Please design the pinion that drives a pool cleaner's wheel. It meshes with an internal ring gear in ASA: 50 teeth, module 2, 20° pressure angle, profile shift +0.4, centre distance 38 mm. The wheel needs a reduction of 50 : 12.

Measure from the ring's open face. The teeth run 17.5 mm deep to the wheel's web, which turns; their draft of 0.55° makes the gaps widest at the face. The stainless shaft comes in from outside and ends 10 mm deep. It is round up to 3.7 mm short of the face. From there it is a hexagon, 10 mm across flats with corners turned to 11.3 mm, and has an M4 thread in its end. The fixed seal housing round the shaft stops 4.5 mm short of the face.

Torque is 1.5 N m rated and 2.5 N m at peak, reversing, at 110 rpm. The mesh runs in pool water without grease, and dealers replace the pinion. We build 40,000 robots a year, with one in each.

Running wet and ungreased against ASA calls for acetal; chlorine slowly attacks it, so it is a replaceable piece. Moulding forms teeth and socket together.

The 12 teeth have the ring's +0.4 shift, which thickens their roots. They are 16 mm wide, 1.5 mm short of the web. At peak the tangential tooth force is 2.5 / 0.012 = 208 N, and bending is about 20 MPa. That leaves out the notch: sharp tooth roots and socket corners can double the stress in acetal. So the roots have a radius of 0.5 mm, which clears the ring's tips, and the socket's corners one of 0.4 mm, which clears the shaft's. On a root 3.3 mm thick, 0.5 mm holds the notch's factor to about 1.5, which makes 30 MPa at peak and 18 at rated torque.

The hexagon is the tighter spot. A 17 mm hub extends the socket 3.5 mm toward the seal housing, leaving 1 mm of air. If all 13 mm bore, the corner pressure would be 2,500 / (2 × 2.63² × 13) = 14 MPa; with 10 mm it would be 18. The socket tapers to a light press at its end, against rattling in reverse. With half a degree of draft it would go from 10.17 to 9.94 mm across flats, so only the last 3.4 mm would grip, at 2,500 / (2 × 2.63² × 3.4) = 53 MPa. That is close to acetal's yield of about 65, and the socket would work loose. So it tapers only from 10.02 mm at the mouth to 9.96 mm at the end. The last 8.7 mm grip, and even alone they would bear at 2,500 / (2 × 2.63² × 8.7) = 21 MPa. That leaves 0.13° of draft, enough for slippery acetal on a polished core. Its shrinkage is hard to foretell to 0.02 mm, so the core is ground to its final size after the first mouldings.

A 2.5 mm web beyond the shaft's end takes an M4 screw, whose head sinks in a 17.6 mm recess clear of the wheel. Six small cored holes opposite the flats even out the wall.

The part in CadQuery (millimetres):

```python
"""Drive pinion."""

from math import acos, atan, cos, degrees, pi, radians, sin, sqrt, tan
import cadquery as cq

WALL = 2.5
FIT_DRAFT = 0.6  # on bores, journals, ribs and teeth
SCREW_CLEAR = 4.5
SIDES = (-1, 1)
MODULE = 2
PINION_TEETH = 12
SHIFT = 0.4
BACKLASH = 0.35
GEAR_W = 16
DRIVE_HEX = 10


def slope(angle):
    return tan(radians(angle))


def polar(radius, angle, z=0):
    return cq.Vector(radius * cos(radians(angle)), radius * sin(radians(angle)), z)


def between(low, high):
    """The face that joins an edge of one outline to its twin in the next: flat where it can be."""
    if low.geomType() == "LINE":
        corners = [low.startPoint(), low.endPoint(), high.endPoint(), high.startPoint()]
        return cq.Face.makeFromWires(cq.Wire.makePolygon(corners, close=True))
    return cq.Face.makeRuledSurface(low, high)


def ruled(low, high):
    """A loft that runs straight from outline to outline."""
    ends = [cq.Face.makeFromWires(cq.Wire.assembleEdges(edges)) for edges in (low, high)]
    sides = [between(a, b) for a, b in zip(low, high)]
    return cq.Solid.makeSolid(cq.Shell.makeShell(ends + sides))


def peg(d, z0, z1, draft=FIT_DRAFT):
    """A round boss or hole, d across at z0, narrowing by the draft toward z1."""
    end = d / 2 - abs(z1 - z0) * slope(draft)
    return (
        cq.Workplane("XZ")
        .polyline([(0, z0), (d / 2, z0), (end, z1), (0, z1)])
        .close()
        .revolve(360, (0, 0), (0, 1))
    )


def involute(teeth, low, high, thicker, z):
    """Involute teeth from radius low to high, the first on +x; for a ring gear, these are its gaps."""
    pitch, pressure = MODULE * teeth / 2, radians(20)
    base = pitch * cos(pressure)

    def half(r):
        roll = acos(base / max(r, base))
        return degrees(
            (MODULE * (pi / 2 + 2 * SHIFT * tan(pressure)) + thicker) / (2 * pitch)
            + tan(pressure) - pressure - tan(roll) + roll
        )

    radii, edges = (low, (low + high) / 2, high), []
    for k in range(teeth):
        up, down = ([polar(r, 360 * k / teeth + s * half(r), z) for r in radii] for s in SIDES)
        following = polar(low, 360 * (k + 1) / teeth - half(low), z)
        edges += [
            cq.Edge.makeThreePointArc(*up),
            cq.Edge.makeLine(up[2], down[2]),
            cq.Edge.makeThreePointArc(*down[::-1]),
            cq.Edge.makeLine(down[0], following),
        ]
    return edges


def pinion_blank():
    thin, pitch = GEAR_W * slope(FIT_DRAFT), MODULE * PINION_TEETH / 2
    low, high = pitch - MODULE * (1.25 - SHIFT), pitch + MODULE * (0.9 + SHIFT)
    return ruled(
        involute(PINION_TEETH, low, high, -BACKLASH / 2, 0),
        involute(PINION_TEETH, low - thin, high - thin, -BACKLASH / 2 - 2 * thin, GEAR_W),
    )


PINION_SEAT = GEAR_W - 6  # a pinion's screw bears WALL beyond this
PINION_HUB = 3.5  # it lengthens the drive pinion's seat on the hexagon
ROOT_ROUND, SOCKET_ROUND = 0.5, 0.4  # against notches; they clear the ring's tips and the shaft's corners


def hex_socket():
    mouth, throat, end = 0.9, 0.02, -0.04  # play across the flats
    lead = 0.5
    grip = PINION_SEAT + PINION_HUB - lead
    profile = (
        cq.Sketch()
        .regularPolygon((DRIVE_HEX + mouth) / sqrt(3), 6)
        .vertices()
        .fillet(SOCKET_ROUND + mouth / 2)
    )
    return (
        cq.Workplane("XY", origin=(0, 0, -PINION_HUB))
        .placeSketch(profile)
        .extrude(lead, taper=degrees(atan((mouth - throat) / 2 / lead)))
        .faces(">Z")
        .wires()
        .toPending()
        .extrude(grip, taper=degrees(atan((throat - end) / 2 / grip)))  # nearly straight, so that most of its length grips
    )


def make_drive_pinion():
    middle = cq.Vector(0, 0, GEAR_W / 2)  # of all edges, only the tooth roots pass within the pitch radius of it
    core = peg(2.2, GEAR_W, 1).val()
    coring = cq.Workplane("XY").polarArray(7.6, 0, 360, 6).eachpoint(lambda loc: core.moved(loc))
    return (
        cq.Workplane(obj=pinion_blank())
        .edges()
        .filter(lambda e: (e.Center() - middle).Length < MODULE * PINION_TEETH / 2)
        .fillet(ROOT_ROUND)
        .union(peg(17, 0, -PINION_HUB))
        .cut(hex_socket())
        .cut(peg(17.6, GEAR_W, PINION_SEAT + WALL))
        .cut(coring)  # opposite the flats
        .cut(cq.Workplane("XY").circle(SCREW_CLEAR / 2).extrude(GEAR_W))
    )


result = make_drive_pinion()
```
